This housing joins a drone's arm to its motor and shelters the speed controller. The datum is where the rotor's axis crosses the arm's; z runs up the rotor's axis, which leans 4° toward the hub.

- Arm: a 30 mm tube that ends 54 mm from the datum. A 4.2 mm hole crosses it 77 mm out, parallel to z.
- Motor: seat at z = 21, 25.95 mm pilot, four M4 screws on a 35 mm circle, and an 11 mm wire passage 25.5 mm to the side. The screw in its shaft's end turns with the rotor and hangs through the pilot's hole down to z = 14.
- Cover: a 71 mm disc at z = -15, with three M3 screws on a 59 mm circle.
- Controller with plug: 36 x 34 mm, from z = -14 to 10, with wires looped round it.
- Position light: M6 stem, 47 mm toward the hub, facing down at z = -16.
- Load: 98 N up, 3 N m of twist.
- Chemical mist. 3,000 a year.

It is a pot and a pipe in one, with thin walls, which suits die casting at 3,000 a year. A380 fills such walls well, and paint guards it from the mist.

The pot is 72 mm across with walls of about 3 mm and a 3 mm roof. It opens downward, so one core forms it and the whole controller comes out with the cover. Between plug and roof 8 mm remain for wires and the heads of the motor's screws, but only 4 mm under the shaft's turning screw, so no wire may cross the plug there. Walls have 1.5° of draft, and three bosses inside take the cover's threads.

The pipe is 36 mm across and meets the pot at 4°, which sets the rotor's lean without a wedge. Its seat for the tube is 36 mm deep. A level slit lets two M3 screws in side ears squeeze it, and an M4 cross bolt stops the tube from turning or sliding. Behind the seat a 24 mm way leads the wires in. The way, seat, faces and threads are machined after casting.

Cast solid, the pipe would be a 36 mm lump among 3 mm walls, and porous. So a second core draws out along the pipe: 22 to 23 mm across in the way and 27 to 29 mm in the seat, which gives it 1.5° of draft and leaves at least 0.5 mm a side for machining. The pipe's walls are then 3.5 to 4.4 mm thick as cast round the seat, and up to 7 mm round the way.

The model, in OpenSCAD:

```openscad
// Motor mount.

$fn = 96;

PITCH = 0.5;  // M3
CLEAR_M3 = 3.4;
CLEAR_M4 = 4.5;
PLAY = 0.1;  // on the diameter of the tube's seat
LEAD = 0.5;  // lead-in chamfers
CAST_DRAFT = 1.5;
POD_TILT = 4;
SLIT_W = 1.5;
PINCH_SEAT = 6;
PINCH_SPOT = 6.5;
TUBE_D = 30;
CROSS_HOLE = 4.2;  // M4 bolt that locates a tube
POD_D = 72;
POD_WALL = 3;
POD_BOTTOM = -15;
POD_TOP = 21;
POD_FILLET = 1.5;
CLAMP_D = 36;
CLAMP_STOP = 54;
CLAMP_END = 90;
CLAMP_WAY = 24;
CLAMP_BOLT = 77;
CLAMP_BOSS = 10;
CLAMP_TOP = 24;
CLAMP_BOTTOM = -13;
CLAMP_SLIT = 35;
EAR_Y = 19;
EAR_D = 8;
EAR_H = 7;
LAMP_X = -47;
LAMP_Z = -16;
LAMP_PAD = 12;
LAMP_STEM = 6;
COVER_PCD = 59;
COVER_BOSS = 8;
COVER_SCREWS = 3;
COVER_TAP = 7;
MOTOR_PCD = 35;
PHASE_HOLE = 11;
PHASE_AT = [0, 25.5];
STATOR_BORE = 26;
THROUGH = 200;
EPS = 0.001;

TUBE_SEAT = (TUBE_D + PLAY) / 2;
CLAMP_MID = CLAMP_BOLT * tan(POD_TILT);
POD_ROOF = POD_TOP - POD_WALL;

// How far the tap drill's full diameter goes for a thread of this depth.
function drill_depth(depth) = depth + 3 * PITCH;

// A tapped hole from z = 0 down, with its drill's point.
module blind_thread(size, depth) {
    core = (size - PITCH) / 2;
    deep = drill_depth(depth);
    rotate_extrude()
        polygon([
            [0, EPS], [size / 2, EPS], [size / 2, -depth],
            [core, -depth], [core, -deep], [0, -deep - core / tan(59)]
        ]);
}

// Turns z along the pipe.
module along_clamp() {
    rotate([0, POD_TILT - 90, 0]) children();
}

// A round post that is d across at the height widest and narrows from there to z0 and z1.
module drafted_post(d, z0, z1, widest, draft = CAST_DRAFT) {
    rotate_extrude()
        polygon([
            [0, z0],
            [d / 2 - (widest - z0) * tan(draft), z0],
            [d / 2, widest],
            [d / 2 - (z1 - widest) * tan(draft), z1],
            [0, z1]
        ]);
}

module clamp_pipe() {
    difference() {
        along_clamp() cylinder(h = CLAMP_END, d = CLAMP_D);
        translate([0, 0, POD_BOTTOM - THROUGH])
            cylinder(h = THROUGH, r = POD_D / 2 + LEAD);
    }
}

// The inside of the pod, around the bosses for the cover's screws.
module hollow() {
    room = POD_D / 2 - POD_WALL;
    depth = POD_ROOF - POD_BOTTOM;
    fillet_z = POD_ROOF - POD_FILLET;
    fillet_x = room - (fillet_z - POD_BOTTOM) * tan(CAST_DRAFT) - POD_FILLET / cos(CAST_DRAFT);
    boss_h = depth + 3;
    boss_r = COVER_BOSS / 2 + depth * tan(CAST_DRAFT);
    steps = 16;

    difference() {
        rotate_extrude()
            polygon(concat(
                [[0, POD_BOTTOM - 1], [room + tan(CAST_DRAFT), POD_BOTTOM - 1]],
                [for (i = [0 : steps])
                    let (a = CAST_DRAFT + (90 - CAST_DRAFT) * i / steps)
                    [fillet_x + POD_FILLET * cos(a), fillet_z + POD_FILLET * sin(a)]],
                [[0, POD_ROOF]]
            ));
        for (i = [0 : COVER_SCREWS - 1])
            rotate([0, 0, i * 360 / COVER_SCREWS])
                hull()
                    for (x = [COVER_PCD / 2, COVER_PCD / 2 + COVER_BOSS])
                        translate([x, 0, POD_ROOF + 1 - boss_h])
                            cylinder(h = boss_h, r1 = boss_r - boss_h * tan(CAST_DRAFT), r2 = boss_r);
    }
}

// The motor mount before machining.
module mount_casting() {
    difference() {
        union() {
            drafted_post(POD_D, POD_BOTTOM, POD_TOP, 0);
            clamp_pipe();
            translate([-CLAMP_BOLT, 0, 0])
                drafted_post(CLAMP_BOSS, CLAMP_BOTTOM, CLAMP_TOP, CLAMP_MID);
            for (y = [-EAR_Y, EAR_Y])
                translate([-CLAMP_BOLT, y, 0])
                    drafted_post(EAR_D, CLAMP_MID - EAR_H, CLAMP_MID + EAR_H, CLAMP_MID);
            translate([LAMP_X, 0, LAMP_Z])
                cylinder(h = -LAMP_Z, r1 = LAMP_PAD / 2 + LAMP_Z * tan(CAST_DRAFT), r2 = LAMP_PAD / 2);
        }
        hollow();
    }
}

module bore() {
    way = CLAMP_WAY / 2;
    inside = POD_D / 2 - 3 * POD_WALL;
    rotate_extrude()
        polygon([
            [0, inside], [way, inside], [way, CLAMP_STOP],
            [TUBE_SEAT, CLAMP_STOP], [TUBE_SEAT, CLAMP_END - LEAD],
            [TUBE_SEAT + LEAD + EPS, CLAMP_END + EPS], [0, CLAMP_END + EPS]
        ]);
}

// A hole through the pod's roof.
module roof_hole(d) {
    translate([0, 0, POD_ROOF - EPS])
        cylinder(h = POD_WALL + 2 * EPS, d = d);
}

difference() {
    mount_casting();

    along_clamp() bore();

    translate([-CLAMP_END - CLAMP_SLIT, -CLAMP_D, CLAMP_MID - SLIT_W / 2])
        cube([2 * CLAMP_SLIT, 2 * CLAMP_D, SLIT_W]);

    translate([-CLAMP_BOLT, 0, 0])
        cylinder(h = THROUGH, d = CROSS_HOLE, center = true);

    for (y = [-EAR_Y, EAR_Y])
        translate([-CLAMP_BOLT, y, CLAMP_MID]) {
            cylinder(h = 2 * CLAMP_D, d = 3, center = true);  // M3
            cylinder(h = CLAMP_D, d = CLEAR_M3);
            translate([0, 0, PINCH_SEAT])
                cylinder(h = CLAMP_D, d = PINCH_SPOT);
        }

    roof_hole(STATOR_BORE);
    for (a = [45 : 90 : 315])
        rotate([0, 0, a])
            translate([MOTOR_PCD / 2, 0, 0])
                roof_hole(CLEAR_M4);
    translate(concat(PHASE_AT, 0))
        roof_hole(PHASE_HOLE);

    for (i = [0 : COVER_SCREWS - 1])
        rotate([0, 0, i * 360 / COVER_SCREWS])
            translate([COVER_PCD / 2, 0, POD_BOTTOM])
                rotate([180, 0, 0])
                    blind_thread(3, COVER_TAP);

    translate([LAMP_X, 0, LAMP_Z - EPS])
        cylinder(h = -LAMP_Z + EPS, d = LAMP_STEM);  // M6
}
```
